- Lower half of the shell of a drone's right tail control surface.
- Datum: hinge axis at mid-length.
- The opening in the tail is 430 mm long. The surface is held lengthwise only at its middle and must stay free at both ends from 20 to 70 °C.
- The trailing edge lies 52 mm behind the hinge, 1.6 mm thick in all; the faces meet at 8° each side of the chord. The nose is round about the hinge. A matching upper half is bonded on at the chord.
- A fixed hinge bracket, 4 mm wide and 8 mm high, comes from ahead to the axis at mid-length. Travel is 28° up, 20° down.
- A control horn is screwed on underneath, 41 mm outboard of the middle, with two 2.2 mm screws 11 mm apart and 16 mm behind the hinge along the sloping underside, which is 17.0 mm along the chord. They pass through the skin and bite in a plastic rib bonded inside.
- This rib and four more, at both ends and on both sides of the bracket, turn on a 3 mm hinge pin.
- Air load 17 N.
- 100 a year.

Heat sets the length. ASA grows about 1.9 mm over this span in 50 K, 1 mm each way from the middle, so the skin is 427 mm long and leaves 1.5 mm at each end.

It is vacuum-formed from ASA, 1 mm thick: a half shell opening at the chord plane releases freely, and 17 N spread over the surface is little. An 8.0 mm nose radius runs tangent into the 8° flat. The last 1.5 mm at the trailing edge closes solid, giving the two halves a firm edge to bond.

A notch 8 mm wide is cut in the nose for the bracket. At 20° down the bracket's lower edge reaches to 4.1 mm ahead of the axis at the skin's inner face. The notch runs back to 1.5 mm at its centre and 2.0 mm beside the bracket, so it stays clear.

The two horn holes are 2.5 mm.

The model, in FreeCAD:

```python
"""Right ruddervator bottom skin.

x points outboard from mid-length, y aft from the hinge and z up; z = 0 is the bonded edge, 0.08 below the hinge axis.
"""

import math
import FreeCAD as App
import Part
from FreeCAD import Vector

PARTING = 0.08  # each half shell stands so far off its parting plane
SKIN = 1
EDGE = 0.8
WEDGE_HALF = 8
HINGE = 52
FLAP_GAP = 1.5  # at each end of a control surface, which is located in its middle and grows 1 each way from 20 to 70 C
SOCKET_STUB = 24
PANEL = 430
RUDDER_ROD_X = -193


def polar(radius, degrees):
    return radius * math.cos(math.radians(degrees)), radius * math.sin(math.radians(degrees))


BALL = 7
RUDDER_LENGTH = PANEL - 2 * FLAP_GAP
PANEL_MIDDLE = -SOCKET_STUB - PANEL / 2
HORN_OFFSET, HORN_SCREWS = BALL / 2 + 1.5, (5.5, 16)  # the horn's middle from the pushrod; its screws beside that and behind the hinge
FLAP_R = (EDGE + HINGE * math.tan(math.radians(WEDGE_HALF))) * math.cos(math.radians(WEDGE_HALF))
FLAP_UNDERSIDE = App.Placement(Vector(0, 0, 0), App.Rotation(Vector(1, 0, 0), WEDGE_HALF)) * App.Placement(
    Vector(0, 0, -FLAP_R - PARTING), App.Rotation()
)  # within a flap


def flap_half(wall=0, end=HINGE):
    """The upper half of a control surface, wall under its outside: nose, shoulder and tail in y and z."""
    radius, slope = FLAP_R - wall, math.tan(math.radians(WEDGE_HALF))
    top = polar(radius, 90 - WEDGE_HALF)
    end = min(end, top[0] + top[1] / slope)
    return [(-radius, 0), polar(radius, 135), top, (end, top[1] - (end - top[0]) * slope)]


def flap_face(x):
    """The section of the upper skin at x."""
    nose, bow, top, tail = [Vector(x, y, z) for y, z in flap_half()]
    inner_nose, inner_bow, inner_top, inner_tail = [Vector(x, y, z) for y, z in flap_half(SKIN)]
    corner = Vector(x, tail.y, 0)
    return Part.Face(Part.Wire([
        Part.Arc(nose, bow, top).toShape(),
        Part.LineSegment(top, tail).toShape(),
        Part.LineSegment(tail, corner).toShape(),
        Part.LineSegment(corner, inner_tail).toShape(),
        Part.LineSegment(inner_tail, inner_top).toShape(),
        Part.Arc(inner_top, inner_bow, inner_nose).toShape(),
        Part.LineSegment(inner_nose, nose).toShape(),
    ]))


FLAP_NOTCH = (8, -1.5)  # width and end of the notch for the middle hinge


def flap_notch(z):
    """The notch's outline at z, open past the nose."""
    width, end = FLAP_NOTCH
    r = width / 2
    left, right = Vector(-r, end - r, z), Vector(r, end - r, z)
    return Part.Face(Part.Wire([
        Part.Arc(right, Vector(0, end, z), left).toShape(),
        Part.makePolygon([left, Vector(-r, end - 20, z), Vector(r, end - 20, z), right]),
    ]))


HORN_HOLES, HORN_HOLE_D = [(x, HORN_SCREWS[1]) for x in (-HORN_SCREWS[0], HORN_SCREWS[0])], 2.5
RUDDER_HORN = RUDDER_ROD_X - HORN_OFFSET - PANEL_MIDDLE
length = RUDDER_LENGTH
horn = RUDDER_HORN

skin = flap_face(-length / 2).extrude(Vector(length, 0, 0))
skin = skin.cut(flap_notch(-20).extrude(Vector(0, 0, 40)))
skin = skin.mirror(Vector(0, 0, 0), Vector(0, 0, 1))

underside = App.Placement(Vector(horn, 0, PARTING), App.Rotation()) * FLAP_UNDERSIDE
for x, y in HORN_HOLES:
    hole = Part.makeCylinder(HORN_HOLE_D / 2, 6, Vector(x, y, -3))
    skin = skin.cut(hole.transformed(underside.toMatrix()))

result = skin
Part.show(result)
```
